- Forearm of a welding robot; rolls ±190 degrees. 400 a year.
- x runs along the roll axis, from the elbow's axis.
- Rear, x = 259: a hub with a 57 mm pilot, 4 mm long, and eight M6 screws on a 68 mm circle.
- Front, x = 955: the wrist, all on the -y side. Two M6 screws from behind at y = -101, z = ±33; two from the front at y = -60, z = ±51; 4 mm dowels at y = -41, z = ±12.
- Two wrist motors, 40 mm square and 140 mm long, reach back from the front face at y = -71.7, z = ±21. They must be accessible from the -y side.
- A 55 mm guide tube lies on the axis up to x = 850. From there a 28 mm torch cable swings out toward +y and -z. The wrist motors' two 8 mm cables leave the tube earlier, through a 30 mm window on its -y side at x = 720, and need an open way to the motors.
- Peak loads: 970 N m bending at the rear, 140 N m of torsion.
- Dust and weld spatter.

Bending and torsion together call for a round tube, and the motors call for a box. One A356 sand casting, cored right through, makes both without a joint.

The tube is 110 mm outside with an 8 mm wall. Its modulus is 61 cm³, so 970 N m gives 16 MPa. At the rear the bore narrows, which leaves metal for the M6 threads and for seats that centre hub and guide tube.

Toward the front the tube swells slightly and runs into the box; the core follows, so the wall stays even. The box is open on the -y side, with a flat seat at y = -88 for a cover. Its end wall is 13 mm thick and takes the wrist's rear screws. Two ears beside it hold the threads for the front ones.

On the other side the tube is cut off on a slant, from about x = 795 at its outer edge, so the torch cable can leave sideways without a sharp turn.

The part in CadQuery (millimetres):

```python
"""Forearm."""

import math
import cadquery as cq

DRAFT = 1.5
SLIDING = 0.02
LEAD_IN = 0.5
PITCH = {4: 0.7, 6: 1}
CLEARANCE = {6: 6.6}


def grid(xs, ys):
    return [(x, y) for x in xs for y in ys]


def oblong(x0, x1, y0, y1, r=0):
    return [(x0, y0, r), (x1, y0, r), (x1, y1, r), (x0, y1, r)]


def mirrored(half):
    """Corners along the -y side, continued back along the +y side."""
    return [(x, -y, *r) for x, y, *r in half] + half[::-1]


def outline(corners):
    """A face in XY through corners (x, y) or (x, y, radius)."""
    face = cq.Face.makeFromWires(cq.Wire.makePolygon([cq.Vector(c[0], c[1], 0) for c in corners], close=True))
    for x, y, radius in (c for c in corners if len(c) > 2 and c[2]):
        corner = min(face.Vertices(), key=lambda v: math.dist(v.toTuple(), (x, y, 0)))
        face = face.fillet2D(radius, [corner])
    return cq.Workplane(obj=face)


def drafted(corners, height, edge=0, angle=DRAFT):
    """A cast block that narrows both ways from the XY plane, its end edges rounded."""
    half = outline(corners).extrude(height, taper=angle)
    if edge:
        half = half.faces(">Z").edges().fillet(edge)
    return half.union(half.mirror("XY"))


def cast_round(profile):
    """A body of revolution about X, through corners (x, radius) or (x, radius, fillet), that lies in the parting; its ends narrow both ways along Z."""
    r, low, high = max(c[1] for c in profile) + 1, min(c[0] for c in profile) + 0.5, max(c[0] for c in profile) - 0.5
    return outline(profile).revolve(360, (0, 0, 0), (1, 0, 0)).intersect(drafted(oblong(low, high, -2 * r, 2 * r), r))


def thread(d, depth):
    """What a tapped hole takes away, from the origin down: the thread to depth, and the core drilled three pitches deeper."""
    r, core, drilled = d / 2, d / 2 - PITCH[d] / 2, -depth - 3 * PITCH[d]
    tip = drilled - core * math.tan(math.radians(20))
    profile = [(0, 0), (r, 0), (r, -depth), (core, -depth), (core, drilled), (0, tip)]
    return cq.Workplane("XZ").polyline(profile).close().revolve(360, (0, 0, 0), (0, 1, 0)).val()


def section(x, y0, y1, z0, z1, n, slope):
    """The outline across X at x: y0 to y1 wide at z = 0, z0 to z1 high. n: 2 an ellipse, 3 full, 6 nearly square. Both halves lean in from z = 0 by slope, the draft."""
    y, half, edges = (y0 + y1) / 2, (y1 - y0) / 2, []
    for high in (z1, z0):
        lean = min(slope * abs(high), 0.6 * half)
        turns = [k * math.pi / 400 for k in range(401)]
        rise = [abs(math.sin(t)) ** (2 / n) if 0 < k < 400 else 0 for k, t in enumerate(turns)]
        fine = [
            cq.Vector(x, y + (half - lean * r) * math.copysign(abs(math.cos(t)) ** (2 / n), math.cos(t)), high * r)
            for t, r in zip(turns, rise)
        ]
        run = [0]
        for a, b in zip(fine, fine[1:]):
            run.append(run[-1] + (b - a).Length)
        points = [fine[0]]
        for k in range(1, 12):
            s = run[-1] * k / 12
            i = sum(length <= s for length in run) - 1
            points.append(fine[i] + (fine[i + 1] - fine[i]) * ((s - run[i]) / (run[i + 1] - run[i])))
        points.append(fine[-1])
        ways = [cq.Vector(0, -lean, way * high).normalized() * (run[-1] / 12) for way in (1, -1)]
        edges.append(cq.Edge.makeSpline(points, tangents=ways, parameters=[float(k) for k in range(13)], scale=False))
    return cq.Wire.assembleEdges(edges)


def even(rows):
    """Rows at even steps, on curves that pass through the given ones and never overshoot them: a loft through uneven sections bulges."""
    steps = [math.hypot(b[0] - a[0], max(abs(v - u) for u, v in zip(a[1:5], b[1:5]))) for a, b in zip(rows, rows[1:])]
    rates = [[(v - u) / h for u, v in zip(a, b)] for a, b, h in zip(rows, rows[1:], steps)]
    slopes = [
        rates[0],
        *([2 * p * q / (p + q) if p * q > 0 else 0 for p, q in zip(a, b)] for a, b in zip(rates, rates[1:])),
        rates[-1],
    ]
    out, count = [], min(max(round(sum(steps) / 15), 20), 40)
    for i in range(count):
        s, k = i * sum(steps) / (count - 1), 0
        while k < len(steps) - 1 and s > steps[k]:
            s, k = s - steps[k], k + 1
        t, h = s / steps[k], steps[k]
        out.append([
            (1 + 2 * t) * (1 - t) ** 2 * a + t * (1 - t) ** 2 * h * p + t * t * (3 - 2 * t) * b + t * t * (t - 1) * h * q
            for a, b, p, q in zip(rows[k], rows[k + 1], slopes[k], slopes[k + 1])
        ])
    return out


def body(rows, draft=1.5):
    """A smooth solid along X through rows (x, y0, y1, z0, z1, n)."""
    rows = even(rows)
    near = [(rows[max(k - 1, 0)], rows[min(k + 1, len(rows) - 1)]) for k in range(len(rows))]
    steep = [min(math.hypot(1, max(abs(b[1] - a[1]), abs(b[2] - a[2])) / (b[0] - a[0])), 4) for a, b in near]
    wires = [section(*r, math.tan(math.radians(draft)) * s) for r, s in zip(rows, steep)]
    return cq.Workplane(obj=cq.Solid.makeLoft(wires))


FOREARM_REAR = 259
FOREARM_PILOT = 57
GUIDE_D = 55
TUBE_R = 55
TUBE_WALL = 8
FOREARM_FRONT = 955
COVER_Y = 88
COVER_END = 942
BOX_ROWS = [
    (650, -100, 12, -52, 52, 3),
    (672, -115, 20, -63, 63, 4),
    (810, -115, 14, -63, 63, 4),
    (890, -115, -16, -57, 57, 5),
    (FOREARM_FRONT + 6, -114, -30, -50, 50, 5),
]
TUBE_BEAD = [(596, TUBE_R, 100), (634, TUBE_R + 2.5, 8), (643, TUBE_R, 8)]  # the tube swells where it meets the box
TUBE_PLAN = [(200, -90), (932, -90), (790, 60), (200, 60)]  # the tube ends on a slant, where the torch cable comes out
BOX_PLAN = [
    (651, 60),
    (651, -COVER_Y - 4),
    (COVER_END - 4, -COVER_Y - 4),
    (COVER_END - 4, -150),
    (FOREARM_FRONT + 4, -150),
    (FOREARM_FRONT + 4, 60),
]
BOX_ROOM = mirrored([(674, 45, 16), (810, 46, 200), (COVER_END - 2, 42, 16)])
COVER_SCREWS = [(x, side * z) for x, z in ((668, 50), (806, 55), (928, 48)) for side in (-1, 1)]
WRIST_PINION_TEETH, WRIST_GEAR_TEETH = 17, 24  # module 1
HYPOID_Y, HYPOID_OFFSET, WRIST_MOTOR_Z = -91, 14, 21
WRIST_MOTOR_Y = HYPOID_Y + math.sqrt(((WRIST_PINION_TEETH + WRIST_GEAR_TEETH) / 2) ** 2 - (WRIST_MOTOR_Z - HYPOID_OFFSET) ** 2)
WRIST_SCREWS = grid([-101], [-33, 33])  # from behind, under the forearm's cover
WRIST_EAR_Y = -60
WRIST_EAR_Z = 51
WRIST_EAR_SCREWS = grid([WRIST_EAR_Y], [-WRIST_EAR_Z, WRIST_EAR_Z])
WRIST_DOWELS = grid([-41], [-12, 12])  # pressed into the wrist housing; motor plate and forearm slide onto them

# Skin
tube = cast_round([
    (FOREARM_REAR - 4, 0), (FOREARM_REAR - 4, TUBE_R), *TUBE_BEAD, (900, TUBE_R), (900, 0),
]).intersect(drafted(TUBE_PLAN, 70, angle=3))
box = body(BOX_ROWS).intersect(drafted(BOX_PLAN, 70))
wrist_ears = drafted(
    oblong(926, FOREARM_FRONT + 5.5, WRIST_EAR_Y - 9, WRIST_EAR_Y + 9, 6), WRIST_EAR_Z + 7, edge=4
)
skin = tube.union(box).union(wrist_ears)

# Room inside
bead = [(x, r - TUBE_WALL, fillet) for x, r, fillet in TUBE_BEAD]  # the core follows the bead, so that the wall stays even
bore = cast_round([
    (210, 0), (210, 24), (286, 24), (286, TUBE_R - TUBE_WALL, 8), *bead,
    (785, TUBE_R - TUBE_WALL, 12), (785, 29), (990, 29), (990, 0),
])
motor_window = drafted(
    oblong(COVER_END - 30, 990, WRIST_MOTOR_Y - 22.5, WRIST_MOTOR_Y + 22.5), 42.3, edge=4, angle=1.1
)
cover_opening = (
    outline(BOX_ROOM)
    .extrude(80)
    .translate((0, 0, 80))
    .rotate((0, 0, 0), (1, 0, 0), 90)
    .intersect(drafted(oblong(676, COVER_END - 2, -150, -70), 60))
)
motor_room = (
    outline(BOX_ROOM)
    .extrude(COVER_Y + 2 - 37)
    .faces("<Z")
    .edges()
    .fillet(13)
    .translate((0, 0, 37))
    .rotate((0, 0, 0), (1, 0, 0), 90)
)
room = motor_room.union(bore).union(motor_window).union(cover_opening)

# Rear end: hub face, hub seat with its lead-in, guide tube seat
pilot_r, guide_r = FOREARM_PILOT / 2, (GUIDE_D + 0.2) / 2
rear_seats = (
    cq.Workplane("XY")
    .polyline([
        (FOREARM_REAR - 4, 0),
        (FOREARM_REAR - 4, TUBE_R + 2),
        (FOREARM_REAR, TUBE_R + 2),
        (FOREARM_REAR, pilot_r + LEAD_IN),
        (FOREARM_REAR + LEAD_IN, pilot_r),
        (FOREARM_REAR + 6, pilot_r),
        (FOREARM_REAR + 6, guide_r),
        (FOREARM_REAR + 30, guide_r),
        (FOREARM_REAR + 30, 0),
    ])
    .close()
    .revolve(360, (0, 0, 0), (1, 0, 0))
)

# Cover side: cover seat and end wall, wrist face
cover_seat = (
    cq.Workplane("XY")
    .polyline([
        (640, -COVER_Y),
        (640, -COVER_Y - 4),
        (COVER_END - 20, -COVER_Y - 4),
        (COVER_END - 20, -117),
        (COVER_END, -117),
        (COVER_END, -COVER_Y),
    ])
    .close()
    .extrude(75, both=True)
)
wrist_face = outline(oblong(FOREARM_FRONT, FOREARM_FRONT + 20, -117, -28)).extrude(150).translate((0, 0, -75))

forearm = skin.cut(room).cut(rear_seats).cut(cover_seat).cut(wrist_face)

# Zero hole: each joint has one in both its links; the two pins of the mastering gauge enter them at one angle only
forearm = forearm.copyWorkplane(cq.Workplane("XY", origin=(275, 0, TUBE_R + 1))).hole(4, 7)

# Cover threads
cover_thread = thread(4, 10)
forearm = (
    forearm.copyWorkplane(cq.Workplane("XZ", origin=(0, -COVER_Y, 0)))
    .pushPoints(COVER_SCREWS)
    .cutEach(lambda loc: cover_thread.moved(loc), True)
)

# Hub threads and ear threads
m6_thread = thread(6, 17)
forearm = (
    forearm.copyWorkplane(cq.Workplane("ZY", origin=(FOREARM_REAR, 0, 0)))
    .polarArray(34, 0, 360, 8)
    .cutEach(lambda loc: m6_thread.moved(loc), True)
)
front = cq.Workplane("YZ", origin=(FOREARM_FRONT, 0, 0))
forearm = (
    forearm.copyWorkplane(front)
    .pushPoints(WRIST_EAR_SCREWS)
    .cutEach(lambda loc: m6_thread.moved(loc), True)
)

# Wrist screw holes and dowel holes
forearm = forearm.copyWorkplane(front).pushPoints(WRIST_SCREWS).hole(CLEARANCE[6], 14)
forearm = forearm.copyWorkplane(front).pushPoints(WRIST_DOWELS).hole(4 + SLIDING, 14)

result = forearm
```
